1,200 tyres a year for a classroom rover that steers by skidding. They must never go flat, and students won't check any air.

Positions are from the tyre's middle, outward positive.

- Rolling radius: 80 mm.
- Rim: 111 mm drum from -30.5 to 35, and a 127 mm flange from -37 to -30.5.
- Outer retaining ring: 120 mm outside, from 35 to 37.
- Inner retaining ring: 132 mm outside, from -39 to -37.
- Room: the suspension arm stands at -53, so stay within 45 mm of the middle.

Each tyre carries 81 N at rest and 245 N in a jolt. The motor gives up to 10 N m, and every turn on the spot drags the tread sideways. Indoor floors and dry paths, -10 to 40 °C.

No air means solid rubber. I choose natural rubber, for grip and for resistance to tearing when the tread is dragged sideways. It is pressed in a mould with two side plates and four tread segments, which draw outward from the pattern.

The bore is made about 2.2% small, 108.6 mm for the 111 mm drum and 124.2 for the flange, so the tyre grips by its own stretch. The step at the flange and the recess for the outer ring lock it sideways. Whether the stretch alone holds 10 N m is to be tested.

At 82 mm wide it clears the arm by 12 mm. The shoulders have an 11 mm radius, so they don't dig in during a turn.

The tread is shallow: 26 repeats of angled cuts 0.7 deep, with two pairs of fine grooves round the tyre. Tall blocks would bend and tear under the scrub.

The model, in build123d:

```python
"""Tyre."""

import functools
import math
from build123d import *

TYRE_R = 80
SIDES = (-1, 1)
TYRE_W, TYRE_SHOULDER, TYRE_STRETCH = 82, 11, 0.022
TREAD_PITCHES, TREAD_DEPTH, SIPE_W = 26, 0.7, 1.5
SIPES = [[(0, 17), (5, 25), (6.5, 43)], [(8, 5), (13, 10), (14.5, 21)]]  # round the tyre, across it
ZIGZAG = [(-8, -2), (-2, 1), (1, -2), (8, 1)]
RING_SIPES, RING_SIPE_W = (23, 27), 1
RIM_R, RIM_IN, RIM_OUT = 55.5, -37, 32
RIM_FLANGE_R, RIM_FLANGE_T = 63.5, 6.5
BEAD_T = 2
OUTER_BEAD = (48.5, 51.5, 60)  # radius inside, of the screws, outside
INNER_BEAD = (56.5, 60, 66)
OUTER_FLANGE_T = 3


def outline(points, radius=0):
    """A polygon with rounded corners."""
    with BuildSketch() as sketch:
        with BuildLine():
            Polyline(*points, close=True)
        make_face()
        if radius:
            fillet(sketch.vertices(), radius)
    face = sketch.face()
    return face if face.normal_at().Z > 0 else -face


def turned(profile):
    """A body of revolution about z from (radius, z) points."""
    with BuildPart() as part:
        with BuildSketch(Plane.XZ):
            add(outline(profile))
        revolve(axis=Axis.Z)
    return part.part


def tube(inside, outside, start, end):
    return turned([(inside / 2, start), (outside / 2, start), (outside / 2, end), (inside / 2, end)])


def tyre_body(inset):
    """The tyre before its tread and bore, less a skin."""
    with BuildPart() as body:
        Cylinder(TYRE_R - inset, TYRE_W - 2 * inset)
        fillet(body.edges().filter_by(GeomType.CIRCLE), TYRE_SHOULDER - inset)
    return body.part


@functools.cache
def make_tyre():
    """Solid rubber, stretched onto the rim and held between its flange and the outer bead ring."""
    pitch = 2 * math.pi * TYRE_R / TREAD_PITCHES
    with BuildPart() as sipes:
        with BuildSketch(Plane.YZ.offset(TYRE_R - 6)):
            for side in SIDES:
                for line in SIPES:
                    path = [(s - pitch / 2 + (side > 0) * pitch / 2 - 4, side * z) for s, z in line]
                    add(outline([*path, *((s + SIPE_W, z) for s, z in reversed(path))]))
            add(outline([*ZIGZAG, *((s, z + SIPE_W) for s, z in reversed(ZIGZAG))]))
        extrude(amount=10)
        add(tyre_body(TREAD_DEPTH), mode=Mode.SUBTRACT)
    outer_seat, flange_seat = RIM_OUT + OUTER_FLANGE_T, RIM_IN + RIM_FLANGE_T
    bore, step = (round(r * (1 - TYRE_STRETCH), 1) for r in (RIM_R, RIM_FLANGE_R))
    with BuildPart() as tyre:
        add(tyre_body(0))
        add(turned([(0, -TYRE_W), (INNER_BEAD[2] + 0.3, -TYRE_W), (INNER_BEAD[2] + 0.3, RIM_IN), (step, RIM_IN), (step, flange_seat), (bore, flange_seat),
                    (bore, outer_seat), (OUTER_BEAD[2] + 0.3, outer_seat), (OUTER_BEAD[2] + 0.3, outer_seat + BEAD_T), (OUTER_BEAD[2] + 5, TYRE_W / 2), (0, TYRE_W / 2)]), mode=Mode.SUBTRACT)
        with Locations(*((0, 0, side * z) for side in SIDES for z in RING_SIPES)):
            add(tube(2 * (TYRE_R - TREAD_DEPTH / 2), 2 * TYRE_R + 2, -RING_SIPE_W / 2, RING_SIPE_W / 2), mode=Mode.SUBTRACT)
        with PolarLocations(0, TREAD_PITCHES):
            add(sipes.part, mode=Mode.SUBTRACT)
    return tyre.part


result = make_tyre()
```
